At the front of a drone's nose the removable canopy is held down by a hook that slides under a fixed crosspiece. Design that crosspiece. It spans the inside of the polycarbonate nose, which is about 204 mm wide at 84 mm behind the tip and 224 mm wide at 100 mm. The hook is 8 mm thick and lies on the centre plane. Its stem ends 85.5 mm behind the tip, and its toe reaches back to 94 mm, under the crosspiece's lower face. At 40 m/s the air lifts the hook with about 70 N. A satellite dish behind looks forward through this region at 14 GHz. Yearly need: 60.

Since the dish looks straight through it, the bar can't be metal. I have it routed from clear polycarbonate sheet, 12 mm thick, which bonds well to a nose of the same plastic and grows with it in the heat. A laser would char sheet of this thickness. The notch lies where the bar bends most, and a crack would start in sharp inner corners, so they have a radius of 1.5 mm, which a 3 mm cutter leaves.

It is a flat bar 16 mm deep along the aircraft. Its ends follow the flare of the flanks, so they meet the wall along their whole length. Over the bar's height the wall bulges by about 0.3 mm, which the glue fills. In the middle of the front edge is a notch 3 mm deep. Its sides narrow from 12 to 9.6 mm, where the rounded corners begin, so it guides the 8 mm hook to the centre. The hook's stem ends halfway down the notch, where that is 10.4 mm wide, so the stem has 1.2 mm of play on each side.

At the notch 13 mm is left. Taken as simply supported, 70 N × 214 mm / 4 on a section of 312 mm³ gives 12 MPa, about a fifth of yield. The bond can't clamp the ends, as the nose's wall is only 1.45 mm thick and turns with them. Freely supported, a bar of 8 mm sheet would bend about 9 mm at that speed, and the canopy's front would rise with it into the wind. That is too much, so the bar is 12 mm thick: 70 N × (214 mm)³ / (48 × 2350 MPa × 2304 mm⁴) bends it about 2.6 mm.

The part in OpenSCAD (millimetres):

```openscad
// Nose bar. X runs aft from the nose's tip, Y to the right from the centre plane, Z up from the floor under the drone.

$fn = 96;

SHELL = 1.45;
GLUE = 0.15;
// x, belly, belly half width, radius, crease, half width, radius, lean, top, radius
NOSE_ROWS = [
    [0, 523, 9, 6, 532, 11, 8, 6, 546, 7],
    [6, 503, 22, 16, 527, 28, 25, 6, 559, 19],
    [20, 478, 38, 28, 523, 49, 45, 6, 574, 35],
    [60, 434, 66, 48, 519, 88, 80, 6, 605, 62],
    [130, 386, 100, 64, 519, 132, 120, 5, 652, 98],
    [220, 355, 134, 68, 522, 173, 150, 4, 711, 140],
    [320, 344, 156, 62, 524, 199, 170, 3, 759, 173],
    [425, 343, 166, 52, 524, 206, 170, 3, 786, 182],
    [540, 343, 171, 42, 518, 207, 150, 4, 796, 170],
    [700, 343, 173, 32, 503, 204, 100, 8, 778, 130],
    [860, 343, 173, 26, 492, 200, 40, 13, 740, 84],
    [1040, 343, 166, 26, 492, 198, 30, 14, 703, 52],
    [1150, 343, 157, 26, 492, 193, 30, 14, 701, 46]
];
CROWN = 2;
HOOK_T = 8;
NOSE_BAR_XS = [84, 92, 100];
NOSE_BAR_Z = 522;
NOSE_BAR_T = 12;  // 8 would bend too far under the hook's pull
NOTCH_R = 1.5;  // left by a 3 mm cutter; a sharp corner would start a crack

function rate(rows, k) = (rows[k + 1] - rows[k]) / (rows[k + 1][0] - rows[k][0]);

function slope(rows, k) =
    k == 0 ? rate(rows, 0) :
    k == len(rows) - 1 ? rate(rows, k - 1) :
    let (a = rate(rows, k - 1), b = rate(rows, k))
    [for (i = [0 : len(a) - 1]) a[i] * b[i] > 0 ? 2 * a[i] * b[i] / (a[i] + b[i]) : 0];

// The row at x, on curves that pass through the given rows and never overshoot them.
function blend(rows, x) =
    let (
        k = max([for (i = [0 : len(rows) - 2]) if (i == 0 || rows[i][0] <= x) i]),
        h = rows[k + 1][0] - rows[k][0],
        t = (x - rows[k][0]) / h
    )
    (1 + 2 * t) * pow(1 - t, 2) * rows[k]
        + t * pow(1 - t, 2) * h * slope(rows, k)
        + t * t * (3 - 2 * t) * rows[k + 1]
        + t * t * (t - 1) * h * slope(rows, k + 1);

// Half the width inside the skin at x and z, where z is on the arc that rounds the crease.
function half_width(rows, x, z, inset) =
    let (
        row = blend(rows, x),
        next = blend(rows, x + 0.01),
        crease = [row[5], row[4]],
        growth = ([next[5], next[4]] - crease) / 0.01,
        lower = atan2(row[5] - row[2], row[4] - row[1] - row[2] * tan(CROWN)),
        lean = row[7],
        n = [[cos(lower), -sin(lower)], [cos(lean), sin(lean)]],
        grown = [for (v = n) inset * norm([1, v * growth])],
        radius = max(row[6] - min(grown), 1),
        // the arc's centre lies one radius inside both sides
        c = [for (i = [0, 1]) n[i] * crease - grown[i] - radius],
        det = n[0][0] * n[1][1] - n[0][1] * n[1][0],
        centre_y = (c[0] * n[1][1] - n[0][1] * c[1]) / det,
        centre_z = (n[0][0] * c[1] - c[0] * n[1][0]) / det
    )
    centre_y + sqrt(pow(radius, 2) - pow(z - centre_z, 2));

NOSE_BAR_NOTCH = NOSE_BAR_XS[0] + 3;

function wall(x) = [x, half_width(NOSE_ROWS, x, NOSE_BAR_Z + NOSE_BAR_T, SHELL + GLUE / 2)];

module bar_outline() {
    half = [for (x = NOSE_BAR_XS) wall(x)];
    polygon(concat(half, [for (i = [len(half) - 1 : -1 : 0]) [half[i][0], -half[i][1]]]));
}

// The flared sides run on past the bar's front edge, so only the notch's inner corners are rounded.
module notch() {
    front = 2 * NOSE_BAR_XS[0] - NOSE_BAR_NOTCH;
    inner_y = HOOK_T / 2 + 0.4;
    front_y = 2 * (HOOK_T / 2 + 2) - inner_y;
    offset(r = NOTCH_R) offset(delta = -NOTCH_R)
        polygon([
            [front, -front_y],
            [NOSE_BAR_NOTCH, -inner_y],
            [NOSE_BAR_NOTCH, inner_y],
            [front, front_y]
        ]);
}

translate([0, 0, NOSE_BAR_Z])
    linear_extrude(height = NOSE_BAR_T)
        difference() {
            bar_outline();
            notch();
        }
```
